- Upper half of a data-cable plug's housing; carries the release latch and keeps radio noise in. 200,000 a year.
- Datum (mm): nose tip x=0, centreline y=0, underside z=0.
- Cage: nose 18.35 wide (±0.1), roof z=8.5 to x=52.4; stop face x=4.2, recess at least 10.6 x 1.2.
- Cage flaps, 0.25 thick, catch at x=33.8; this half holds 62.5 N.
- Card: top z=3.25, 16.4 wide, ends x=28.
- Latch slides back 2: arms 0.35 thick, outer faces y=±9.125, to z=6.25; ears x=35.8–37.8, outer faces y=±8.125, to z=7.1; lugs x=44–46; side plates from x=55, to z=9.9; bridge passes over z=10.25 from x=62.7.
- Two springs, 1.6 across: x=46–54, y=±6.6, z=6.08.
- Cable axis z=4.25: shield 7.6 across; flange 11.4 x 9.5, x=61–64.5; boot 8.6 across behind it.
- Lower half: rim z=7.2 to x=28.9, z=4.25 behind; front walls' inner faces y=±8.3 at z=2.25, opening upward at 2°; hooks x=6.2–7.3, undersides z=6.16; 2.3 holes at x=58, y=±5.8.

The nose's width band is only 0.2, so the sides can have little draft. Hot-chamber zinc casts at 0.5°, and nickel plating protects it.

The stop recess is 15 wide and 1.3 deep. At x = 33.8 each side wall has a shoulder 1.15 high. Under a flap that covers its full height it bears 62.5 / (2 x 1.15 x 0.25) = 109 MPa, about half of zinc's yield.

The latch slides on from the rear, tilted, and swings in from below. Flared slots lead its ears in, and open troughs take the springs and seat their rear ends. The front ends of the side-plate recesses are the latch's home stop.

Ledges at the nose go under the lower half's hooks. The pockets above them need two side slides in the die. At the rear, two blind M2 holes are drilled and tapped 4.9 deep, since cast threads this small would be poor. A tongue stops 0.1 above the card and keeps it down. Two ribs of 7.2 bore squeeze the shield by 0.2 a side.

The part in CadQuery (millimetres):

```python
"""Top shell."""

from math import radians, tan
import cadquery as cq

width, height, nose = 18.35, 8.5, 52.4
stop, recess_w, recess_d = 4.2, 15, 1.3
shoulder, axis_z = stop + 29.6, height / 2
mouth, rail_z, lip_z, lead_in = 7.3, 5.25, 6.2, 0.6
card_z = 2.25
card_w = 16.4
card_t = 1
length, belly, hump, deck = 67, -1.5, 11.2, 10
belly_x, ramp_end, hump_end, edge_r, rear_r = 53.4, 54, 62.5, 0.3, 1
label_x, label_w, label_d = (55.3, 61.5), 15.6, 0.2
window_x, window_y = (2.3, 3.9), (5.6, 7.2)
screw_x = 58
screw_y = 5.8
screw_d = 2
outer_draft, inner_draft = 0.5, 2
corner_r, play, gap = 0.4, 0.15, 0.1
ceiling = 7.3
hump_ceiling = 9.6
seam_z = 7.2
hook_x = 6.2
rock_x = 20
swing, flare, bulkhead_t, track_room = 0.25, 0.25, 1.2, 0.3
break_d = 0.35
break_l = 1.2
card_end = 28
notch_d = 1
room_y, neck_x, neck_y, lap_t = 6.2, 42.5, 4.7, 0.65
saddle_x, saddle_d, saddle_rib, pinch_h, pinch_angle = 55.5, 7.2, 1.2, 1.5, 25
groove_x, groove_y, groove_h = (61, 64.5), 6.4, 4.85
tap_drill = 1.6
tap_depth = 4.9
drill_depth = 5.5
card_top = card_z + card_t
wall_y = card_w / 2 + gap
ledge_y = card_w / 2 - notch_d
sheet, stroke = 0.35, 2
arm_y = (width - gap) / 2
arm_z = (2.25, 6.25)
finger_x = 29.2
crest_x = 31.8
dip = 1
plate_x = 55
plate_z = 9.9
plate_lean = 0.2
bridge_z = height + 3.4
tip_angle = 5  # the cam's tip turns in below the shell's side, and leads into the cage
ear_x, ear_z, ear_play = (35.8, 37.8), 7.1, 0.05  # the springs splay the arms, and the ears hold them in
lug_x = (44, 46)
lug_y = 5.75
tip_drop = (crest_x - finger_x) * tan(radians(tip_angle))
groove_floor = arm_y - sheet - gap
pocket_floor, land_y = groove_floor - dip, groove_floor - tip_drop
spring_d = 1.6
spring_l = 8
spring_y = 6.6
spring_z = arm_z[1] - sheet / 2
seat_x = lug_x[1] + spring_l
boot_d = 8.6
tape_d = saddle_d + 0.4


def prism(plane, points, start, end):
    """A polygon on the plane, drawn out between two offsets."""
    return cq.Workplane(plane).workplane(offset=start).polyline(points).close().extrude(end - start)


def sideways(points, y0=-width, y1=width):
    """A side outline (x, z), from y0 to y1."""
    return prism("XZ", points, -y1, -y0)


def lengthways(y, z0, z1, draft, x0, x1):
    """A bar from x0 to x1, y to each side at z0, that widens upward by the draft."""
    top = y + (z1 - z0) * tan(radians(draft))
    return prism("YZ", [(-y, z0), (y, z0), (top, z1), (-top, z1)], x0, x1)


def drafted(xs, ys, z0, z1, r=0, end_r=0, draft=inner_draft):
    """A rib or pocket that narrows from z0 to its end at z1."""
    body = (
        cq.Workplane("XY", origin=(sum(xs) / 2, sum(ys) / 2, z0))
        .rect(xs[1] - xs[0], ys[1] - ys[0])
        .extrude(z1 - z0, taper=draft)
    )
    if r:
        body = body.edges().filter(lambda e: e.BoundingBox().zlen > 0.01).fillet(r)
    if end_r:
        body = body.faces(">Z" if z1 > z0 else "<Z").edges().fillet(end_r)
    return body


def pocket(xs, ys, z, z0=axis_z):
    """A drafted pocket in a shell's parting face, or in a face at z0, by its sizes at its end at z."""
    more = abs(z - z0) * tan(radians(inner_draft))
    return drafted((xs[0] - more, xs[1] + more), (ys[0] - more, ys[1] + more), z0, z)


def rod(d, x0, x1):
    """A cylinder on the cable's axis."""
    return cq.Workplane("YZ", origin=(x0, 0, axis_z)).circle(d / 2).extrude(x1 - x0)


def both(shape):
    return shape.mirror("XZ", union=True)


def span(y):
    return -y, y


def envelope():
    """The outside of the closed shells, at its nominal width along the top of the slider's arms."""
    rear_lean = (deck - belly) * tan(radians(2 * outer_draft))
    body = sideways([(0, 0), (nose, 0), (belly_x, belly), (length - rear_lean, belly), (length, deck), (hump_end, deck),
                     (hump_end - gap, hump), (ramp_end, hump), (nose, height), (0, height)])
    body = body.edges("|Y").edges("<Z").edges(">X").fillet(rear_r)
    body = body.edges("|Y").filter(lambda e: nose - 1 < e.Center().x < ramp_end + 1).fillet(2 * edge_r)
    body = body.intersect(
        lengthways(width / 2 - (arm_z[1] + 2) * tan(radians(outer_draft)), -2, bridge_z, outer_draft, -1, length + 1))
    return (
        body.edges()
        .filter(lambda e: abs(e.Center().y) > arm_y - play and 1 < e.Center().x < hump_end - 1)
        .fillet(edge_r)
    )


def rooms(seat, z, seam):
    """The hollow for card and pairs, from the card's seat and the seam to the roof or floor at z."""
    return [drafted((mouth + bulkhead_t, card_end + 2 * play), span(ledge_y), seat, z, corner_r, edge_r),
            drafted((card_end - 2, neck_x), span(room_y), seam, z, corner_r, edge_r),
            drafted((neck_x - 2, saddle_x), span(neck_y), seam, z, corner_r, edge_r)]


def cable_seats(up):
    """Two ribs that bite the shield tape, flared so that they pinch none into the seam; the flange's groove; an exit that grips the boot."""
    return [rod(saddle_d, saddle_x - 1, groove_x[0] + 1), rod(tape_d + 2 * gap, saddle_x + saddle_rib, groove_x[0] - saddle_rib),
            drafted((saddle_x - 1, groove_x[0] + 1), span(tape_d / 2 + play), axis_z, axis_z + up * pinch_h, draft=pinch_angle),
            drafted(groove_x, span(groove_y), axis_z, axis_z + up * groove_h, corner_r, edge_r), rod(boot_d - gap, groove_x[1] - 1, length + 1)]


def breaks(x=shoulder, z0=arm_z[0] - play, z1=arm_z[1] + play):
    """Side edges that face the cage's flaps are broken, so that a flap which the cam has lifted slips over them."""
    y = width / 2
    return both(prism("XY", [(x, y - break_d), (x, y + gap), (x - break_l, y + gap)], z0, z1))


def at_screws(profile):
    """A hole of this half section (r, z) at each screw."""
    return both(
        cq.Workplane("XZ", origin=(screw_x, screw_y, 0))
        .polyline([(0, profile[0][1]), *profile])
        .close()
        .revolve(360, (0, 0), (0, 1))
    )


def top_casting():
    toe, groove_top, end, root, tip = mouth - gap, arm_z[1] + play, length + 1, seam_z + gap, card_top + gap
    tongue_y = wall_y + (root - card_z) * tan(radians(inner_draft)) - gap
    slot_x, slot_y = (ear_x[0] - 2 * flare, ear_x[1] + stroke + 2 * flare), arm_y - dip + ear_play
    # roof, nose rails and the upper latch shoulders
    shell = sideways([(-1, rail_z), (toe - swing, rail_z), (toe, lip_z), (toe, root), (rock_x, seam_z), (finger_x - 2 * gap, seam_z), (finger_x - gap, rail_z),
                      (shoulder - gap / 2, rail_z), (shoulder, groove_top), (end, groove_top), (end, bridge_z), (-1, bridge_z)])
    # recesses for the slider's side plates, whose front ends are its home stop, and flared slots for its ears
    shell = (
        shell
        .cut(both(sideways([(plate_x - plate_lean, arm_z[1]), (plate_x, plate_z), (plate_x, plate_z + play), (end, plate_z + play), (end, arm_z[1])],
                           pocket_floor)))
        .cut(both(pocket(slot_x, (room_y, slot_y), ear_z + play, groove_top)))
        .cut(both(drafted(slot_x, (room_y, slot_y + flare), groove_top, groove_top + 2 * flare, draft=30)))
    )
    # tongues: the long front one centres the shells and keeps the card down; the others back the slider and seat on the bottom shell, whose seam a lip laps
    for xs, y, zs, draft in (((mouth - 1, mouth + 1), wall_y - gap, (root, rail_z), 1), ((mouth, card_end), tongue_y, (root, tip), inner_draft),
                             ((card_end - 1, end), pocket_floor, (root, axis_z), 1), ((finger_x, crest_x), land_y, (rail_z, axis_z), 1),
                             ((lug_x[1] + stroke, end), groove_floor, (plate_z + play, axis_z), 1)):
        shell = shell.union(drafted(xs, span(y), *zs, draft=draft))
    shell = (
        shell
        .union(drafted((card_end - 1, neck_x + lap_t), span(room_y + lap_t), axis_z, tip, corner_r))
        .union(drafted((neck_x, saddle_x - corner_r - gap), span(neck_y + lap_t), axis_z, tip))
        .intersect(envelope())
    )
    for hollow in (*rooms(card_top, ceiling, card_top), *cable_seats(1), breaks(), breaks(toe, axis_z, lip_z)):
        shell = shell.cut(hollow)
    # the hump is cored before the saddle and between its two ribs
    shell = (
        shell
        .cut(drafted((ramp_end - 0.3, saddle_x), span(neck_y), card_top, hump_ceiling, corner_r, edge_r))
        .cut(drafted((saddle_x + saddle_rib, groove_x[0] - saddle_rib), span(saddle_d / 2), axis_z, hump_ceiling, corner_r, edge_r))
    )
    # room for the slider's lugs, which ends at a second rear stop, and the troughs whose ends seat the springs
    shell = (
        shell
        .cut(both(pocket((lug_x[0] - sheet, lug_x[1] + stroke + gap / 2), (lug_y - 2 * gap, groove_floor), groove_top)))
        .cut(both(pocket((lug_x[1] - 2 * gap, seat_x), [spring_y + y for y in span(spring_d / 2 + gap)], spring_z + spring_d / 2 + gap)))
    )
    # nose: stop recess, room for the connector and the tracks, windows, lead-ins
    shell = (
        shell
        .cut(drafted((-2, stop), span(recess_w / 2), height, height - recess_d, edge_r))
        .cut(drafted((-2, mouth), span(recess_w / 2), rail_z, lip_z, corner_r))
        .cut(drafted((mouth - 1, mouth + 2), span(ledge_y - track_room), card_top, card_top + track_room))
        .cut(both(drafted(window_x, window_y, height - recess_d, lip_z, edge_r)))
    )
    for z, up in ((height, -1), (rail_z, 1)):
        shell = shell.cut(sideways([(0, z), (lead_in, z), (0, z + up * lead_in)]))
    shell = shell.cut(
        both(prism("XY", [(0, width / 2 + gap - lead_in), (2 * lead_in, width / 2 + gap), (0, width / 2 + gap)], 0, height)))
    # pockets for the bottom shell's hooks, with room to swing shut, and the label field
    return (
        shell
        .cut(both(drafted((hook_x - play, toe), (wall_y - gap, width), lip_z, seam_z + swing, draft=0)))
        .cut(drafted(label_x, span(label_w / 2), hump, hump - label_d, corner_r, draft=10))
    )


thread_end, drill_end = axis_z + tap_depth, axis_z + drill_depth
result = top_casting().cut(
    at_screws([(screw_d / 2, axis_z), (screw_d / 2, thread_end), (tap_drill / 2, thread_end), (tap_drill / 2, drill_end),
               (0, drill_end + 0.3 * tap_drill)]))  # M2, blind
```
